Needed: the metal inside a 3.40 kg dumbbell plate, 120,000 a year, at low cost. A plastic skin of 2 to 3 mm is moulded over it afterwards.

Datum: plate axis, y up, z outward from the finished plate's inner face.

- Finished plate: 3.40 kg within 5%, radius 105, thickness 22, slot 30 wide and open upward, level foot 95 below the axis.
- Its outer face has a recess about 88 wide, open upward, with its floor at z 18.
- A steel hook is screwed straight to the metal at z 15.5, with two M3 screws at x ±11, y −27. It brings in 834 N upward when the dumbbell is set down hard.
- The skin's mould locates the metal on two 6 mm pins at x ±29, y 28.

At this volume and price I choose grey iron, sand cast on an automatic line. The recess comes with the casting, and only the holes are drilled.

The skin takes 2.3 mm, so the core has a radius of 102.7 mm, runs from z 2.3 to 19.7 and has a slot 34.6 mm wide. Its widest line is at z 11. From there the rim has 2° of draft inward and 17° outward, so the pattern leaves the sand both ways without cores. Edges are rounded. A pad 32 mm wide on the foot takes the ingate.

The recess floor is at z 15.5, which leaves 13.2 mm of iron under the hook for the M3 threads. Each screw takes 417 N in shear, about 83 MPa on the thread's 5 mm² stress area. The two 6 mm holes go right through. I estimate the finished plate at 3.37 kg.

The model, in FreeCAD:

```python
"""Plate core B."""

from math import atan2, degrees, radians, sqrt, tan

import FreeCAD as App
import Part
from FreeCAD import Vector

DRAFT = 1
THICK, RADIUS, FOOT, RECESS, PARTING, SKIN = 22, 105, 95, 4, 11, 2.3
SLOT_W, HORN_R, RIM_TAPER, RIM_DRAFT = 30, 18, 17, 2
EDGE = 1
RECESS_R, RECESS_BLEND = 44, 7
HOOK_T = 2.5
HOOK_SCREWS = [(-11, -27), (11, -27)]
LOCATORS, LOCATOR_D = [(-29, 28), (29, 28)], 6  # the pins that hold a core in its skin's mould
GATE_W, GATE_SPAN = 32, (-1.6, 2.2)  # the pad on a core's foot, about its widest line
SCREW_D = 3

ORIGIN, X, Y, Z = Vector(), Vector(1, 0, 0), Vector(0, 1, 0), Vector(0, 0, 1)


def polygon(points):
    points = [Vector(*p) for p in points]
    return Part.Face(Part.makePolygon(points + points[:1]))


def half_section(width, lean):
    """Half a section of the plate, from x = 0 to a rim that is widest (lean 1)
    or narrowest (lean -1) at the parting line."""
    top = THICK - SKIN
    return polygon(
        [
            (0, 0, SKIN),
            (width - lean * (PARTING - SKIN) * tan(radians(RIM_DRAFT)), 0, SKIN),
            (width, 0, PARTING),
            (width - lean * (top - PARTING) * tan(radians(RIM_TAPER)), 0, top),
            (0, 0, top),
        ]
    )


def round_slot(section):
    """A slot from the plate's centre towards +y, with a round end, from half its section."""
    end = section.revolve(ORIGIN, -Z, 180)
    side = section.extrude(Y * RADIUS)
    return end.multiFuse([side, side.mirror(ORIGIN, X)]).removeSplitter()


def rim_edges(part):
    """The edges of the faces that meet at the parting line."""
    return [
        e
        for f in part.Faces
        if any(abs(edge.CenterOfMass.z - PARTING) < 1e-4 for edge in f.Edges)
        for e in f.Edges
    ]


def count(edge, edges):
    return sum(edge.isSame(other) for other in edges)


# The plate's outer form, inside its skin
r, w, horn_r = RADIUS - SKIN, SLOT_W / 2 + SKIN, HORN_R - SKIN
x = w + horn_r
y = sqrt((r - horn_r) ** 2 - x**2)

disc = half_section(r, 1).revolve(ORIGIN, Z, 360).rotated(ORIGIN, Z, 90)
slot = round_slot(half_section(w, -1))

# The horns round the corners between the slot and the rim
corners = polygon(
    [(-x, y, 0), (x, y, 0), (1.3 * x, 1.3 * y, 0), (-1.3 * x, 1.3 * y, 0)]
).extrude(Z * THICK)
centre = Vector(-x, y, 0)
horn = half_section(horn_r, 1).translated(centre).revolve(centre, Z, degrees(atan2(y, -x)))
plate = disc.cut(slot).cut(corners).multiFuse([horn, horn.mirror(ORIGIN, X)]).removeSplitter()

recess_r = RECESS_R + SKIN / 3
floor = THICK - RECESS - HOOK_T
recess = round_slot(
    polygon(
        [
            (0, 0, floor),
            (recess_r, 0, floor),
            (recess_r + (RECESS + HOOK_T) * RECESS_BLEND / RECESS, 0, THICK),
            (0, 0, THICK),
        ]
    )
)
body = plate.cut(recess).removeSplitter()

rim = rim_edges(body)
recess_edges = [
    e
    for e in body.Edges
    if not count(e, rim) and abs(e.Vertexes[0].Z - e.Vertexes[-1].Z) < 1e-4
]
body = body.makeFillet(1.6 * EDGE, recess_edges)

rim = rim_edges(body)
body = body.makeFillet(EDGE, [e for e in rim if count(e, rim) == 1])

# The foot has draft to both sides of the parting line
foot = SKIN - FOOT
rise = THICK * tan(radians(RIM_DRAFT))
under_foot = polygon(
    [
        (-RADIUS, foot + rise, PARTING - THICK),
        (-RADIUS, foot, PARTING),
        (-RADIUS, foot + rise, PARTING + THICK),
        (-RADIUS, 2 * foot, PARTING + THICK),
        (-RADIUS, 2 * foot, PARTING - THICK),
    ]
).extrude(X * 2 * RADIUS)
body = body.cut(under_foot).removeSplitter()

# The way of the iron into the core's foot
for z in GATE_SPAN:
    inset = abs(z) * tan(radians(DRAFT))
    pad = polygon(
        [
            (-GATE_W / 2, foot, PARTING),
            (GATE_W / 2, foot, PARTING),
            (GATE_W / 2 - inset, foot + inset, PARTING + z),
            (-GATE_W / 2 + inset, foot + inset, PARTING + z),
        ]
    ).extrude(Y * 1.5)
    body = body.fuse(pad).removeSplitter()

screw_holes = [Part.makeCylinder(SCREW_D / 2, THICK, Vector(*p, 0)) for p in HOOK_SCREWS]  # M3
locator_holes = [Part.makeCylinder(LOCATOR_D / 2, THICK, Vector(*p, 0)) for p in LOCATORS]

result = body.cut(screw_holes + locator_holes).removeSplitter()
Part.show(result)
```
